This part joins a mower's cutting disc to its motor shaft at 2,800 rpm and up to 0.2 N m; if a blade is lost, 16 N of unbalance turns with it. Heights count up from the disc's upper face. The disc is 3 mm thick, with a 14.2 mm bore and three 4.4 mm holes on a 28 mm circle. The shaft is 8 mm, ends at -2 with an M4 thread in its end, has a collar face at 15 and a flat 3.5 mm from its axis round height 10.5. A fixed guard surrounds it with a 42 mm hole from 3 to 14. Wet clippings reach it, and the disc must be replaceable. 30,000 are needed each year.

The disc must run true, so bore, pilot and seating face are turned in one holding. Aluminium 6061-T6 cuts fast and holds M4 threads that survive disc changes; a plastic hub would creep under the screws. Its oxide film resists wet grass.

The 14 mm pilot centres the disc, and a 40 mm flange, 6 mm thick, backs it and takes the three M4 threads. The flange leaves 1 mm to the guard's hole, a narrow way for clippings.

An 18 mm neck runs up to the shaft's collar at 15. The pilot ends at -3, 1 mm past the shaft, so a screw and washer in the shaft's end pull the hub hard against the collar. A set screw through the neck at 10.5 bears on the flat and carries the torque: 0.2 N m at the edge of its small tip is under 200 N, little for an M4 screw.

The model, in CadQuery:

```python
"""Blade hub. The disc's upper face, from which the brief counts heights, lies at z = 14."""

import cadquery as cq

DISC_WALL = 3
DISC_HUB_Z = 11
HUB_PILOT, HUB_FLANGE, HUB_FLANGE_H, HUB_NECK, HUB_TOP, HUB_PCD, SET_SCREW_Z = 14, 40, 6, 18, 29, 28, 24.5
SPINDLE_D = 8


def hub_profile():
    face, edge = DISC_HUB_Z + DISC_WALL, 0.5
    return [(HUB_PILOT / 2 - edge, DISC_HUB_Z), (HUB_PILOT / 2, DISC_HUB_Z + edge), (HUB_PILOT / 2, face), (HUB_FLANGE / 2 - edge, face), (HUB_FLANGE / 2, face + edge), (HUB_FLANGE / 2, face + HUB_FLANGE_H - edge),
            (HUB_FLANGE / 2 - edge, face + HUB_FLANGE_H), (HUB_NECK / 2, face + HUB_FLANGE_H), (HUB_NECK / 2, HUB_TOP - edge), (HUB_NECK / 2 - edge, HUB_TOP)]


bore = SPINDLE_D / 2
hub = (
    cq.Workplane("XZ")
    .polyline([(bore, DISC_HUB_Z), *hub_profile(), (bore + 0.4, HUB_TOP), (bore, HUB_TOP - 0.4)])
    .close()
    .revolve(360, (0, 0, 0), (0, 1, 0))
)
bolt_holes = (
    cq.Workplane("XY", origin=(0, 0, DISC_HUB_Z))
    .polarArray(HUB_PCD / 2, 60, 360, 3)
    .circle(2)
    .extrude(SET_SCREW_Z - 4 - DISC_HUB_Z)
)
set_screw = cq.Workplane("YZ", origin=(0, 0, SET_SCREW_Z)).circle(2).extrude(HUB_NECK)

result = hub.cut(bolt_holes).cut(set_screw)
```
